Needed: 1,800 right-handed propellers a year for a reversible underwater thruster. Each must give about 25 N in either direction from a motor with 0.20 N m rated and 0.21 N m peak, at up to 5,000 rpm, in water that carries sand.

The motor's drive dog is the neighbour that matters. Measure from its 9.5 mm shoulder, away from the motor. Two driving flats, 6.5 mm apart, reach 3 mm. A 6 mm neck follows to 8.5 mm, where it tapers to a 4 mm spindle. The spindle is threaded M4 from 14 to 23 mm, for a lock nut that clamps the propeller against the shoulder.

The duct's bore is 67.7 mm at the blades. The motor's cup begins 2 mm behind the shoulder, and a guard crosses the duct at 18.5 mm, with a hollow hub that takes the nut and the spindle's end. Crews change the propeller with hand tools.

Torque sets the pitch. At 45 mm, 25 N takes about 25·0.045/2π = 0.18 N m before blade drag, just inside the rated 0.20. The diameter is 65.6 mm, which leaves about 1 mm at the tips.

Three blades each span 80° near the hub and narrow toward the tip. Their lens section is the same on both faces, so they push alike ahead and astern.

Sand wears thin plastic edges, so I choose 6061-T6. At 1,800 a year forging dies beat milling from solid. The forge can't fill the thin edges, so it leaves up to 1.1 mm a face, and the blades are milled to 0.3 mm edges over their outer part. Toward the root the edges grow to 1.5 mm.

The hub is 17 mm long, so the nut seats on full thread. A slot 6.6 mm wide takes the dog's flats, a 6.2 mm bore clears the neck, and a reamed 4 mm bore centres the propeller.

The part in CadQuery (millimetres):

```python
"""Right propeller. The dog's shoulder bears at z = 1, and z rises toward the motor."""

import math
import cadquery as cq

SIDES = (1, -1)  # a blade's back, and its face
sin = lambda degrees: math.sin(math.radians(degrees))
cos = lambda degrees: math.cos(math.radians(degrees))
SHAFT_D = 4
THRUST_D = 9.5
DOG_FLATS = 6.5
DOG_L = 3
DOG_NECK = 6
NECK_END = -7.5
PROP_R, PROP_PITCH, PROP_BLADES, PROP_Z, BLADE_HALF, HUB_R, HUB_END, HUB_TOP = 32.8, 45, 3, -5.5, 40, 9.2, -16, 1
BLADE_STATIONS = (6, 9, 12, 16, 21, 26, 30, 33.5)
BLADE_EDGES = (1.5, 1.5, 1, 0.45, 0.3, 0.3, 0.3, 0.3)  # the thickness of the leading and trailing edge at each station


def polar(radius, angle, z=0):
    return cq.Vector(radius * cos(angle), radius * sin(angle), z)


def prop_runs(hand):
    """The parting line's runs, as start angle, end angle and half the rise: along each blade, and back across each gap."""
    reach, step = BLADE_HALF + 4, 360 / PROP_BLADES
    rise = hand * PROP_PITCH * reach / 360
    return [run for k in range(PROP_BLADES) for run in ((k * step - reach, k * step + reach, rise), (k * step + reach, (k + 1) * step - reach, -rise))]


def prop_parting(radius, hand):
    """The parting line on a circle."""
    return cq.Wire.assembleEdges([
        cq.Edge.makeSpline([polar(radius, a + (b - a) * j / 6, PROP_Z + dz * (j / 3 - 1)) for j in range(7)])
        for a, b, dz in prop_runs(hand)
    ])


def rim(radius, z, hand):
    return cq.Wire.assembleEdges([
        cq.Edge.makeThreePointArc(polar(radius, a, z), polar(radius, (a + b) / 2, z), polar(radius, b, z))
        for a, b, _ in prop_runs(hand)
    ])


CHORD = [k / 4 for k in range(-4, 5)]


def blade_points(hand, x, edge, side):
    """A row across the back (side 1) or the face of a blade: constant pitch, and a lens section that pushes alike both ways."""
    half = x * math.tan(math.radians(BLADE_HALF)) * (1 - 0.55 * max(0, (x - 18) / 15.5) ** 2)
    thick = 3 - 1.3 * x / PROP_R
    return [
        cq.Vector(
            x,
            side * half * u,
            PROP_Z + side * (hand * PROP_PITCH * math.atan2(half * u, x) / math.tau + (thick - (thick - edge) * u * u) / 2),
        )
        for u in CHORD
    ]


def make_blade(hand):
    def section(x, edge):
        back, face = (blade_points(hand, x, edge, side) for side in SIDES)
        return cq.Wire.assembleEdges([
            cq.Edge.makeSpline(back, parameters=CHORD),
            cq.Edge.makeLine(back[-1], face[0]),
            cq.Edge.makeSpline(face, parameters=CHORD),
            cq.Edge.makeLine(face[-1], back[0]),
        ])

    blade = cq.Solid.makeLoft([section(x, edge) for x, edge in zip(BLADE_STATIONS, BLADE_EDGES)])
    tip = cq.Workplane("XY", origin=(0, 0, -20)).circle(PROP_R).extrude(30)
    return cq.Workplane(obj=blade).intersect(tip)


def propeller_blank(hand):
    """The hub and its three blades."""
    hub = cq.Solid.makeLoft(
        [rim(HUB_R - 0.9, HUB_END, hand), prop_parting(HUB_R, hand), rim(HUB_R - 0.7, HUB_TOP, hand)],
        True,
    )
    blank = cq.Workplane(obj=hub)
    blade = make_blade(hand)
    for k in range(PROP_BLADES):
        blank = blank.union(blade.rotate((0, 0, 0), (0, 0, 1), k * 360 / PROP_BLADES))
    return blank


hand = 1

top = cq.Workplane("XY", origin=(0, 0, HUB_TOP))
dog_slot = top.slot2D(THRUST_D + 4, DOG_FLATS + 0.1).extrude(-(DOG_L + 0.3))

neck_r, neck_z = (DOG_NECK + 0.2) / 2, NECK_END - 0.3
neck = (
    cq.Workplane("XZ")
    .polyline([(0, HUB_TOP + 0.6), (neck_r, HUB_TOP + 0.6), (neck_r, neck_z), (0, neck_z - 0.6 * neck_r)])
    .close()
    .revolve(360, (0, 0, 0), (0, 1, 0))
)
shaft = top.circle(SHAFT_D / 2).extrude(-20)

result = propeller_blank(hand).cut(dog_slot).cut(neck).cut(shaft)
```
